- Purpose: something to tie heavy silicone leads to, where they run up and down behind a fan wall.
- Above and below each fan a steel angle crosses the wall. Their upright webs face each other, 466 apart, and stand 35 off the wall. Each angle's 2 mm foot lies on the wall, with an inner bend of 2.
- The leads must pass clear over the webs' edges.
- A strip 80 wide is free for the bar.
- Loads: leads up to 2 kg pull along the bar (20 N); no more than 5 N acts across it.
- Warm air; the wall is coated after the bar is in place.
- Volume: 360 a year.

A flat strip bent to a wide U bridges the two webs. It is DC01, 20 × 2, laser cut and folded at both ends. Its outside length is 466, so the legs lie flat on the webs and can be spot welded.

The crown stands 45 off the wall, which carries the leads 10 clear of the webs' edges. The legs start 12 off the wall, above the angle's foot and bend, and lap the webs by 23: room enough for the welds.

The leads' weight runs along the bar into the welds. Across it, 5 N at the middle gives at most 5 × 464 / 4 = 580 N·mm on a section modulus of 13.3 mm³, or 44 MPa. The bar is a guide for cables and not a handle: a hard pull by hand would bend it.

The model, in build123d:

```python
"""Bay bar. Spans between the webs of a fan's two rails; the leads are tied to it.
Drawn lying down: the wall's face is z = 0, and x runs up the wall from the fan's centre."""

from itertools import pairwise
from build123d import *

UP = Vector(0, 0, 1)


def both(v):
    return [-v, v]


PLATE = 2
FAN_RAIL_Z = 235
TIE_BAR_W = 20
HAT_H = 45


def bend_radius(t):
    """Inside: one punch folds all the sheet, and bars bend on their thickness."""
    return max(t, PLATE)


def pull(sketch, plane, start, end, mode):
    """Extrudes a sketch between two levels over a plane, into the part that is being built."""
    extrude(plane.offset(min(start, end)) * sketch.sketch, abs(end - start), dir=plane.z_dir, mode=mode)


def outline(corners):
    """A polygon; a third number rounds that corner."""
    with BuildSketch() as sketch:
        Polygon(*[corner[:2] for corner in corners], align=None)
        for u, v, r in (corner for corner in corners if len(corner) == 3):
            fillet(sketch.vertices().sort_by_distance((u, v, 0))[0], r)
    return sketch


def prism(corners, start, end, mode=Mode.ADD, plane=Plane.XY):
    pull(outline(corners), plane, start, end, mode)


def strip(path, t, start, end, plane=Plane.XZ):
    """Sheet that is folded square along this middle line."""
    points, r = [Vector(p) for p in path], bend_radius(t)
    lefts = [UP.cross(b - a).normalized() * t / 2 for a, b in pairwise(points)]
    sides = []
    for side in (1, -1):
        bends = [(*tuple(p + (a + b) * side)[:2], r if side * a.cross(b).Z > 0 else r + t) for p, (a, b) in zip(points[1:], pairwise(lefts))]
        sides += [tuple(points[0] + lefts[0] * side)[:2], *bends, tuple(points[-1] + lefts[-1] * side)[:2]][::side]
    prism(sides, start, end, plane=plane)


leg, crown = FAN_RAIL_Z - 1.5 * PLATE, HAT_H - PLATE / 2
with BuildPart() as bar:
    strip([(leg, 12), (leg, crown), (-leg, crown), (-leg, 12)], PLATE, *both(TIE_BAR_W / 2))

result = bar.part
```
